This cover closes the servo tower of an unmanned helicopter and steadies the block that holds the upper mast bearing. Datum: the mast's axis and the tower's top edge.

- Tower mouth: inner faces 41 mm to each side, 52.6 mm behind and 65.6 mm ahead of the mast.
- Bearing block: top face 5.5 mm below the edge, 4 mm thick, with M3 threads 60.5 mm to each side.
- The block's side load, up to 90 N, must go into the tower.
- A swashplate dips through: keep 44 mm radius clear. Three control rods need 52 mm radius, in bands 20 mm wide, at 0°, 120° and 240° from straight ahead. Looking out from the mast, each band's middle lies 3 mm to the left of its line.
- A guide, 12 mm wide, stands on the left from 49.5 to 54.5 mm out. The pin that slides in it has a 7 mm head, 57 to 60 mm out, which comes down to 8.1 mm above the tower's edge.
- Sun, rain and vibration.
- Must lift off for service. Quantity: 150 a year.

A curved opening, pegs, bosses and a hollow underside would need a costly mould. For 150 a year, PA12 printed from powder gives them all in one piece without tooling.

Four pegs reach 4.5 mm down into the tower's corners with 0.2 mm of play. They touch both the sides and the end walls, so side load in any direction passes into the tower. Two share the load. The mast stands nearer the rear pegs, so under a load to one side the rear one takes 50 N on 7 x 3.8 mm, under 2 MPa in shear. The hollow stops short of them, so each stands under solid material.

Two 8 mm bosses stand on the bearing block, and M3 screws with sunk heads pass through them. The opening has a 45 mm radius with three rounded bays out to 55.5 mm for the rods, and a notch for the guide. Beside the notch, a recess 1.5 mm deep takes the head of the guide's pin. This is too shallow: its floor lies 8 mm above the tower's edge, only 0.1 mm under the head at its lowest, and a print can be 0.3 mm out, so the head may strike the deck and stop the swashplate. The recess must be 2.5 mm deep, which leaves 1.1 mm; the deck is solid beneath it. Elsewhere the hollow leaves a 2 mm top skin. The deck is 9.5 mm deep over the tower and thins toward both ends.

CAD program (build123d, mm):

```python
"""Top deck. x points ahead and y to the left from the mast's axis; the tower's top edge is at z = 210.5."""

import math
from build123d import *

CLEAR = {2.5: 2.9, 3: 3.4, 4: 4.5, 6: 6.6}  # clearance holes, ISO 273
CORNER = 3.5  # a window's corner radius where none is given
HALF = 48  # outer faces of the chassis's side frames, on which the tower stands
INNER = 36  # their inner faces
SLAB = HALF - INNER
PLATE = 2.5  # thickness of the tower's end walls
TOWER_X = 6.5
TOWER_FOOT, TOWER_HEAD = (87, 136), (61.5, 210.5)  # half length and height
TOWER_INNER = 41
TOP_DECK_Z = 220
TOP_DECK_PLAN = [(-107, 35), (-50, 48), (-43, 49), (-38, 56), (-3, 67), (24, 57), (41, 50), (68, 45), (101, 29)]
TOP_DECK_SIDE = [(-107, 212), (-58, TOWER_HEAD[1]), (70, TOWER_HEAD[1]), (101, 208.5), (101, 211), (42, TOP_DECK_Z), (-46, TOP_DECK_Z), (-107, 215.5)]
DECK_SCREW_Y, PEG_PLAY = 60.5, 0.2
UPPER_BLOCK_Z = (201, 205)
SERVO_ANGLES = (0, 120, 240)
GUIDE_Y = 49.5
GUIDE_T = 5
GUIDE_W = 12
UP = (Align.CENTER, Align.CENTER, Align.MIN)
Z = Vector(0, 0, 1)


def cos(degrees):
    return math.cos(math.radians(degrees))


def facing(at, way):
    """A place whose z points that way."""
    return Plane(at, z_dir=way).location


def outline(points, radius=0):
    """A polygon with rounded corners; a third number in a point is that corner's own radius."""
    area = sum(a[0] * b[1] - b[0] * a[1] for a, b in zip(points, points[1:] + points[:1]))
    points = points if area > 0 else points[::-1]
    with BuildSketch(mode=Mode.PRIVATE) as shape:
        Polygon(*[p[:2] for p in points], align=None)
        for p in points:
            if r := (p[2] if len(p) > 2 else radius):
                fillet(shape.vertices().sort_by_distance((*p[:2], 0))[0], r)
    return shape.sketch


def window(x0, x1, y0, y1, radius=CORNER):
    return outline([(x0, y0), (x1, y0), (x1, y1), (x0, y1)], radius)


def both_sides(points):
    """Points at +y, closed by their mirror image."""
    return points + [(p[0], -p[1], *p[2:]) for p in reversed(points)]


def prism(sketch, start, end, plane=Plane.XY, mode=Mode.ADD):
    """Extrudes a sketch, or several, between two levels over a plane."""
    faces = [plane.offset(start) * face for one in (sketch if isinstance(sketch, list) else [sketch]) for face in one.faces()]
    extrude(faces, amount=end - start, dir=plane.z_dir, mode=mode)


def pocket(sketch, start, end, plane=Plane.XY):
    prism(sketch, start, end, plane, Mode.SUBTRACT)


def drill(profile, at, way):
    """Takes a tool of that profile out at a point, or at each of a list of points."""
    tool = Solid.revolve((Plane.XZ * outline(profile)).face(), 360, Axis.Z)
    with Locations(*[facing(p, way) for p in (at if isinstance(at, list) else [at])]):
        add(tool, mode=Mode.SUBTRACT)


def bore(at, way, d, depth, chamfer_by=0):
    """A flat-ended hole from a point on a face, with a lead-in or a countersink."""
    mouth = [(d / 2 + chamfer_by, 0), (d / 2, chamfer_by)] if chamfer_by else [(d / 2, 0)]
    drill([(0, 0), *mouth, (d / 2, depth), (0, depth)], at, way)


TOWER_RAKE = math.degrees(math.atan2(TOWER_FOOT[0] - TOWER_HEAD[0], TOWER_HEAD[1] - TOWER_FOOT[1]))

skin = [(x, z - 2) for x, z in TOP_DECK_SIDE[4:]]
with BuildPart() as hollow:
    prism(outline([(101, 200), *skin, (-107, 200)]), -70, 70, Plane.XZ)
    prism(outline(both_sides([(-104, 33), (-58, 43), (-58, 37), (-40, 37), (-34, 48), (-36, 54.5), (-7, 63), (-7, 50), (7, 50), (7, 60), (40, 47.5), (44, 37), (70, 37), (70, 41), (98, 27)])), 200, TOP_DECK_Z, mode=Mode.INTERSECT)
with BuildPart() as deck:
    prism(outline(both_sides(TOP_DECK_PLAN), 2), 200, TOP_DECK_Z)
    prism(outline(TOP_DECK_SIDE), -70, 70, Plane.XZ, Mode.INTERSECT)
    add(hollow.part, mode=Mode.SUBTRACT)
    with Locations(*[(0, side * DECK_SCREW_Y, UPPER_BLOCK_Z[1]) for side in (-1, 1)]):
        Cylinder(4, 8, align=UP)
    reach = TOWER_HEAD[0] - PLATE * cos(TOWER_RAKE) - PEG_PLAY  # a peg in each corner of the tower takes the upper bearing's side load
    prism([window(TOWER_X + end * (reach - 7), TOWER_X + end * reach, side * 37, side * (TOWER_INNER - PEG_PLAY), 1) for end in (-1, 1) for side in (-1, 1)], TOWER_HEAD[1] - 4.5, TOWER_HEAD[1])
    with BuildSketch(Plane.XY.offset(TOWER_HEAD[1] - 1)):  # the way of the swashplate, its rods and its guide
        Circle(45)
        with PolarLocations(0, len(SERVO_ANGLES)):
            with Locations((42, 3)):
                RectangleRounded(27, 23, 8)
        with Locations((0, GUIDE_Y - 1)):
            RectangleRounded(GUIDE_W + 2, 2 * GUIDE_T + 4, 1)
    extrude(amount=SLAB, mode=Mode.SUBTRACT)
    for side in (-1, 1):
        bore((0, side * DECK_SCREW_Y, TOP_DECK_Z), -Z, CLEAR[3], 20)
        bore((0, side * DECK_SCREW_Y, TOP_DECK_Z), -Z, 6.2, 3)
    pocket(window(-5, 5, GUIDE_Y, DECK_SCREW_Y + 1.5, 1), TOP_DECK_Z - 1.5, TOP_DECK_Z)  # the guide pin's head dips in here

result = deck.part
```
